This part ends a carburetor throttle's travel both ways and pushes a loose gearbox lever open. It sits on a 9.44 mm shaft with flats 6.4 mm apart, ending at a shoulder; at fast idle they rise 14° forward, and opening turns the front upward. Positions count from the shaft's axis and that shoulder, at fast idle. After closing 2° it must meet the tip of a downward M5 screw, 22.8 mm behind, 9.1 mm below and 2.2 mm outboard. After opening 76° it must meet a cast corner, 12.1 mm behind and 8 mm above. The gearbox lever turns 0.2 mm inboard of the shoulder and is 2.5 mm thick, with its arm more than 23 mm forward; up to 21 mm forward, it leaves a gap from 17.1 to 30.8 mm up. The tab to push has its lower face from 12.7 forward and 39.0 up to 24.1 forward and 47.2 up, 4 to 13 mm inboard. Pedal torque reaches 4.6 N·m; 30,000 a year.

Three contacts in two planes suggest one stamping with a step in it. I use 3 mm DC01 sheet, which bends easily, and case-harden it afterwards because the stops would wear soft edges. At full throttle the cast corner meets a 45° flank, 13.1 mm along from the foot of the axis's perpendicular, so 4.6 N·m presses there with about 350 N.

For idle, a finger 5.5 mm wide runs rearward under the screw, with its top edge 10 mm below the axis. It meets the tip after 2° of closing.

The third arm rises in front of the shaft and has to get past the gearbox lever. Two opposite right-angle bends, 1.8 mm in radius, step it 9.7 mm inboard through the space behind that lever's arm. Its end is rounded to 2.5 mm, so it bears on the tab with a smooth nose instead of a corner. The hole copies the shaft's flats with 0.06 mm of play, to keep idle speed repeatable.

CAD program (OpenSCAD, mm):

```openscad
/*
Kickdown driver, as it stands at fast idle.

The origin is on the shaft's axis, with x forward, y up and z inboard.
z = 0 is the plate's outer face; the shaft's shoulder is at z = 3.
*/

$fn = 96;
eps = 0.01;

// The neutral fibre of a bend of radius r, both in thicknesses.
function neutral(r) = r <= 1 ? 0.38 : 0.43;

SHAFT_D = 9.44;
SHUT = 12;
FAST_IDLE = 2;
FLATS = 6.4;
DRIVER_T = 3;
DRIVER = [
    [-26.5, -15.5, 2], [-4, -15.5, 10], [8.5, -6, 8], [21, 13, 6],
    [21, 40.9, 6], [16, 48.5, 2.5], [11, 40.9, 6], [11, 19.85],
    [-8.85, 0, 7], [-8.85, -10, 2], [-26.5, -10, 1.5]
];
DRIVER_BENDS = [[[11, 22.5], [21, 22.5], 90], [[11, 30.2], [21, 30.2], -90]];
BEND_R = 0.6;  // in thicknesses

t = DRIVER_T;

// The two bends make a step: inboard from the plate, then upward again
left = DRIVER_BENDS[0][0][0];
right = DRIVER_BENDS[0][1][0];
angle = DRIVER_BENDS[0][2];
y_low = DRIVER_BENDS[0][0][1];
y_high = DRIVER_BENDS[1][0][1];
width = right - left;
zone = angle * PI / 180 * (BEND_R + neutral(BEND_R)) * t;
inner = BEND_R * t;
outer = (1 + BEND_R) * t;
leg = y_high - y_low - zone;
y_start = y_low - zone / 2;
y_end = y_start + inner + outer;
rise = outer + leg + inner;
y_tip = y_high + zone / 2;  // where the tip starts on the flat blank
y_top = max([for (c = DRIVER) c[1]]);

// Points along an arc, both ends included.
function arc(centre, r, start, sweep) =
    let (n = max(1, ceil($fn * abs(sweep) / 360)))
    [for (k = [0:n])
        let (a = start + sweep * k / n)
        centre + r * [cos(a), sin(a)]];

// The points that round corner p, between its neighbours, to radius r.
function rounded(before, p, after, r) =
    let (
        a = atan2(p[1] - before[1], p[0] - before[0]),
        b = atan2(after[1] - p[1], after[0] - p[0]),
        turn = b - a > 180 ? b - a - 360 : b - a < -180 ? b - a + 360 : b - a,
        side = sign(turn),
        tangent = p - r * tan(abs(turn) / 2) * [cos(a), sin(a)],
        centre = tangent + side * r * [-sin(a), cos(a)]
    )
    arc(centre, r, a - side * 90, turn);

function xy(c) = [c[0], c[1]];

// A flat plate with rounded corners.
module outline(corners) {
    n = len(corners);
    polygon([
        for (i = [0:n - 1])
            let (
                c = corners[i],
                before = xy(corners[(i + n - 1) % n]),
                after = xy(corners[(i + 1) % n])
            )
            each (len(c) > 2 ? rounded(before, xy(c), after, c[2]) : [xy(c)])
    ]);
}

// The cutter for a hole with two flats.
module keyhole(d, flats, turn = 0, play = 0.06) {
    intersection() {
        circle(d = d + play);
        rotate(turn) square([2 * d, flats + play], center = true);
    }
}

module blank() {
    difference() {
        outline(DRIVER);
        keyhole(SHAFT_D, FLATS, SHUT + FAST_IDLE);
    }
}

// The part of the blank's arm that lies above y.
module arm_above(y) {
    translate([left - 1, y]) square([width + 2, y_top + 1 - y]);
}

module base() {
    linear_extrude(t) difference() {
        blank();
        arm_above(y_start);
    }
}

module tip() {
    translate([0, y_end - y_tip, rise])
        linear_extrude(t) intersection() {
            blank();
            arm_above(y_tip);
        }
}

// Lower bend, riser and upper bend, drawn from the side
module step() {
    lower = [y_start, outer];
    upper = [y_end, outer + leg];
    translate([left, 0, 0])
        rotate([90, 0, 90])
            linear_extrude(width)
                polygon(concat(
                    [[y_start - eps, 0]],
                    arc(lower, outer, -90, angle),
                    arc(upper, inner, 180, -angle),
                    [[y_end + eps, rise], [y_end + eps, rise + t]],
                    arc(upper, outer, 90, angle),
                    arc(lower, inner, 0, -angle),
                    [[y_start - eps, t]]
                ));
}

union() {
    base();
    step();
    tip();
}
```
